- Job: the flexible, sealing part of a robot's suction cup for sheet metal, at -0.7 bar.
- Datum: this part's top face, on the stud's axis; depths run down.
- Metal stud inside it: hexagon 15 mm across flats, 16.6 mm across corners, to 1 mm; 12 mm round waist to 3.5 mm; same hexagon to 7.5 mm; 7 mm nose to 8.5 mm, with a 2.5 mm air bore.
- Above 0.5 mm over the datum, leave the stud's hexagon free for a spanner.
- Work: 60 mm lip, at most 20 mm down; 5 mm give on flat work; domes down to 85 mm radius.
- Metal must not touch the work, nor thin sheet shut the bore.
- Loads, at room temperature: 134 N pull, 37 N sideways.
- Air inside: at most 12 cm³.
- Press oil, sharp edges, 5 to 50 °C; no silicone.
- 20,000 a year.

Oil and sharp edges point to polyurethane. I use TPU of 72 to 77 Shore A with a modulus of at least 10 MPa, since a soft rim would buckle inwards under vacuum. It is injected round the stud, filling the waist, so the hexagon below locks it against pull and twist.

The lip lies 17 mm down and the roof is flush with the nose, which leaves 8.5 mm of depth, and 6 mm under the pads; an 85 mm dome needs 5.5 mm. The inner face is one straight 21° cone under a 30° outside, so the wall thickens steadily from a 0.7 mm edge to nearly 4 mm.

Six pads, 2.5 mm proud of the roof, stop flat work after 6 mm and hold it off the metal. Channels between them keep the bore open. The 20 mm neck leaves about 1.6 mm of cover at the hexagon's corners. The bead at the hexagon's foot and the gate scar rise only 0.3 mm, below the spanner.

The part in FreeCAD (millimetres):

```python
"""Cup."""

import math
import FreeCAD as App
import Part
from FreeCAD import Vector

LIP_D = 60
LIP_T = 0.7
CONE_ANGLE = 30
NECK_D = 20
NECK_DRAFT = 1
NECK_BLEND_R = 4
NECK_EDGE_R = 0.3
CUP_H = 17
BEAD = 0.3  # round the hexagon's foot, from the lead-in of its pocket in the mould
GATE_OFFSET = 9.1  # from the axis
GATE_ANGLE = -30
GATE_T = 0.8
GATE_W = 4
SCAR_H = 0.3  # where the gate tears
LIP_LAND = 0.3  # flat of the sealing edge
INNER_ANGLE = 21
ROOF_H = 8.5
ROOF_R = 3  # blend from the inner face to the roof
STROKE = 6  # the pads land on flat work after this travel, and clear work of 75 mm radius
PAD_COUNT = 6
PAD_IN_D = 12
PAD_OUT_D = 17  # the pads stand under the anchor's flange
PAD_DRAFT = 10
CHANNEL_W = 2.5  # air ways between the pads
HEX_AF = 15
HEX_CORNER_D = 16.6
HEX_H = 9.5
HEX_FACE_D = 15.5
HEX_CHAMFER = 45
CREST_D = 9.95
SPIGOT_L = 8
TIP_D = 8
RELIEF_D = 7.9
RELIEF_L = 2
RELIEF_R = 0.8
FOOT_L = 1  # the hexagon runs on into the neck
ANCHOR_FACE_D = 14.8  # buried edges are chamfered all round
WAIST_D = 12
WAIST_L = 2.5
ANCHOR_R = 0.4  # inside corners
FLANGE_T = 4  # keeps the bar's flats, so that the cup can neither pull off nor turn
NOSE_D = 7  # flush with the roof; the mould shuts on it round the bore


def tan(degrees):
    return math.tan(math.radians(degrees))


TIP_Z = HEX_H + SPIGOT_L
WAIST_Z = -FOOT_L - WAIST_L
FLANGE_Z = WAIST_Z - FLANGE_T
NOSE_Z = ROOF_H - CUP_H
HEX_DROP = (HEX_CORNER_D - HEX_FACE_D) / 2 * tan(HEX_CHAMFER)
ANCHOR_DROP = (HEX_CORNER_D - ANCHOR_FACE_D) / 2 * tan(HEX_CHAMFER)


def turned(*corners):
    """A solid turned about Z; each corner is (radius, height) or (radius, height, fillet)."""
    points = [Vector(corner[0], 0, corner[1]) for corner in corners]
    joints = []
    for i, corner in enumerate(corners):
        point = points[i]
        if len(corner) == 2:
            joints.append((point,))
            continue
        r = corner[2]
        before = (points[i - 1] - point).normalize()
        after = (points[(i + 1) % len(points)] - point).normalize()
        half = before.getAngle(after) / 2
        setback = r / math.tan(half)
        middle = point + (before + after).normalize() * (r / math.sin(half) - r)
        joints.append((point + before * setback, middle, point + after * setback))
    edges = []
    for i, joint in enumerate(joints):
        edges.append(Part.LineSegment(joints[i - 1][-1], joint[0]).toShape())
        if len(joint) == 3:
            edges.append(Part.Arc(*joint).toShape())
    return Part.Face(Part.Wire(edges)).revolve(Vector(0, 0, 0), Vector(0, 0, 1), 360)


def hexagon(gap=0, z=0):
    """The flats of the bar's section, with a gap all round."""
    radius = (HEX_AF / 2 + gap) / math.cos(math.pi / 6)
    points = [Vector(radius * math.cos(i * math.pi / 3), radius * math.sin(i * math.pi / 3), z) for i in range(6)]
    return Part.makePolygon(points + points[:1])


def stud_blank():
    """The stud as turned, before it is drilled and threaded."""
    nose, waist, face, corner = NOSE_D / 2, WAIST_D / 2, ANCHOR_FACE_D / 2, HEX_CORNER_D / 2
    relief, crest, tip = RELIEF_D / 2, CREST_D / 2, TIP_D / 2
    blank = turned(
        (0, NOSE_Z), (nose, NOSE_Z), (nose, FLANGE_Z, ANCHOR_R),
        # Flange and waist
        (face, FLANGE_Z), (corner, FLANGE_Z + ANCHOR_DROP), (corner, WAIST_Z - ANCHOR_DROP), (face, WAIST_Z),
        (waist, WAIST_Z, ANCHOR_R), (waist, -FOOT_L, ANCHOR_R),
        # Hexagon; its top is the seat against the holder
        (face, -FOOT_L), (corner, ANCHOR_DROP - FOOT_L), (corner, HEX_H - HEX_DROP), (HEX_FACE_D / 2, HEX_H),
        # Relief and spigot, chamfered 45 degrees at both ends of the thread
        (relief, HEX_H, RELIEF_R), (relief, HEX_H + RELIEF_L), (crest, HEX_H + RELIEF_L + crest - relief),
        (crest, TIP_Z - (crest - tip)), (tip, TIP_Z), (0, TIP_Z))
    # Flats of the drawn bar
    bar = Part.Face(hexagon(z=-TIP_Z)).extrude(Vector(0, 0, 2 * TIP_Z))
    return blank.common(bar)


def pad_section(gap, z):
    """The outline of the pad on +x, with a gap all round."""
    inner, outer = PAD_IN_D / 2 - gap, PAD_OUT_D / 2 + gap
    channel = CHANNEL_W / 2 - gap

    def end(radius, side):
        angle = side * (math.pi / PAD_COUNT - math.asin(channel / radius))
        return Vector(radius * math.cos(angle), radius * math.sin(angle), z)

    return Part.Wire([
        Part.Arc(end(outer, -1), Vector(outer, 0, z), end(outer, 1)).toShape(),
        Part.LineSegment(end(outer, 1), end(inner, 1)).toShape(),
        Part.Arc(end(inner, 1), Vector(inner, 0, z), end(inner, -1)).toShape(),
        Part.LineSegment(end(inner, -1), end(outer, -1)).toShape(),
    ])


def cup_form():
    """What the mould encloses: the cup, solid where the anchor stands."""
    lip, neck = LIP_D / 2, NECK_D / 2
    root = (neck, LIP_T + (lip - neck) * tan(CONE_ANGLE))
    top = (neck - (CUP_H - root[1]) * tan(NECK_DRAFT), CUP_H)
    roof = (lip - LIP_LAND - ROOF_H / tan(INNER_ANGLE), ROOF_H)
    form = turned(
        (0, ROOF_H), (*roof, ROOF_R), (lip - LIP_LAND, 0), (lip, 0), (lip, LIP_T),
        (*root, NECK_BLEND_R), (*top, NECK_EDGE_R), (0, CUP_H))
    form.translate(Vector(0, 0, -CUP_H))
    # Support pads keep the work off the metal and the bore open
    pad_h = ROOF_H - STROKE
    pad = Part.makeLoft([
        pad_section(0, STROKE - CUP_H),
        pad_section(pad_h * tan(PAD_DRAFT), ROOF_H - CUP_H),
    ], True, False)
    pads = [pad.rotated(Vector(0, 0, 0), Vector(0, 0, 1), (i + 0.5) * 360 / PAD_COUNT) for i in range(PAD_COUNT)]
    return form.multiFuse(pads).removeSplitter()


def gate_scar():
    """The stub of the gate, a slot across the radius."""
    side, reach = GATE_T / 2, (GATE_W - GATE_T) / 2
    a, b = Vector(GATE_OFFSET + side, -reach, 0), Vector(GATE_OFFSET + side, reach, 0)
    c, d = Vector(GATE_OFFSET - side, reach, 0), Vector(GATE_OFFSET - side, -reach, 0)
    outline = Part.Wire([
        Part.LineSegment(a, b).toShape(),
        Part.Arc(b, Vector(GATE_OFFSET, GATE_W / 2, 0), c).toShape(),
        Part.LineSegment(c, d).toShape(),
        Part.Arc(d, Vector(GATE_OFFSET, -GATE_W / 2, 0), a).toShape(),
    ])
    scar = Part.Face(outline).extrude(Vector(0, 0, SCAR_H))
    return scar.rotated(Vector(0, 0, 0), Vector(0, 0, 1), GATE_ANGLE)


form, anchor = cup_form(), stud_blank()
foot = Part.makeLoft([hexagon(BEAD), hexagon(z=BEAD)], True, True)
foot = foot.common(Part.makeCone(HEX_CORNER_D / 2 + BEAD, HEX_CORNER_D / 2, BEAD))
cup = form.fuse(foot).removeSplitter()
cup = cup.fuse(gate_scar()).removeSplitter()
cup = cup.cut(anchor).removeSplitter()

result = cup
Part.show(result)
```
